This pin joins the two halves of a drone's folding arm and also pulls its friction brake together.

Positions along the pin, from the arm's middle:
- Fork ear A: bore 12 mm, from -17.5 to -8.5. Ear B: bore 8 mm, from 6.5 to 13.5.
- Between them an 8 mm bush, from -6 to 6, turns on the pin.
- A brake plate with an 8.3 mm hole has its outer face at -8. The pin must press it towards B with 1.6 kN.
- That force comes from disc springs on B's outer face, 1.55 mm high, with a 5.2 mm bore.
- A sleeve of 48.4 mm bore closes over both ends; its axis is 10 mm above the pin's.
- Side load: 4 kN in flight, about 18 kN if an arm falls unbraked.
- The brake is set from B's side, while the pin is held from A's.
- Rain; 600 a year.

The fall decides the material. With ears 15 mm apart and the load spread over the 12 mm bush, bending is about 2.2 mm × the load. On the 8 mm shank that gives 180 MPa in flight and about 800 MPa in the fall. So I use 420 stainless, turned, hardened, tempered and ground.

The head and shank are ground 0.02 mm under their bores, so the pin can slide as the brake wears. The head is 12 mm across and 9.5 mm long, and its shoulder at -8 presses the brake plate. It ends flush with ear A's seat, inside the sleeve.

The shank stops at 12.5, 1 mm short of the spring seat, so that a screw can draw it in. An M5 thread, 10 mm deep, takes that screw and ends clear of the most heavily bent section. A 1.5 mm slot across the head takes a blade, which holds the pin while the screw is set.

CAD program (build123d, mm):

```python
"""Hinge pin."""

from build123d import *

LEAD_IN = 0.5
PIN_D = 8
PIN_HEAD_D = 12
PIN_FIT = 0.02
PIN_ENDS, PIN_SLOT, PIN_TAP = (-17.5, 12.5), 1.5, 10  # across the arm
TONGUE_W = 11
LINING_T = 1
BRAKE_PLATE_T = 1.5
PIN_SHOULDER = -TONGUE_W / 2 - LINING_T - BRAKE_PLATE_T
BASE = (Align.CENTER, Align.CENTER, Align.MIN)
TOP = (Align.CENTER, Align.CENTER, Align.MAX)


def section(points, plane=Plane.XZ):
    """Half section of a round piece through (radius, height); a third number chamfers that corner, or rounds it if negative."""
    with BuildSketch() as half:
        Polygon(*[p[:2] for p in points], align=None)
        for r, h, size in (p for p in points if len(p) > 2):
            corner = half.vertices().sort_by_distance((r, h, 0))[0]
            chamfer(corner, size) if size > 0 else fillet(corner, -size)
    return plane * half.sketch


def hinge_pin_section(stock=0.0):
    shank, head = ((d - PIN_FIT) / 2 + stock for d in (PIN_D, PIN_HEAD_D))
    return section([(0, PIN_ENDS[0]), (head, PIN_ENDS[0], 0.3), (head, PIN_SHOULDER, 0.3), (shank, PIN_SHOULDER), (shank, PIN_ENDS[1], LEAD_IN), (0, PIN_ENDS[1])])


with BuildPart() as pin:
    revolve(hinge_pin_section(), Axis.Z)
    with Locations((0, 0, PIN_ENDS[1])):
        Cylinder(5 / 2, PIN_TAP, align=TOP, mode=Mode.SUBTRACT)
    with Locations((0, 0, PIN_ENDS[0])):
        Box(PIN_HEAD_D, PIN_SLOT, PIN_SLOT, align=BASE, mode=Mode.SUBTRACT)

result = pin.part
```
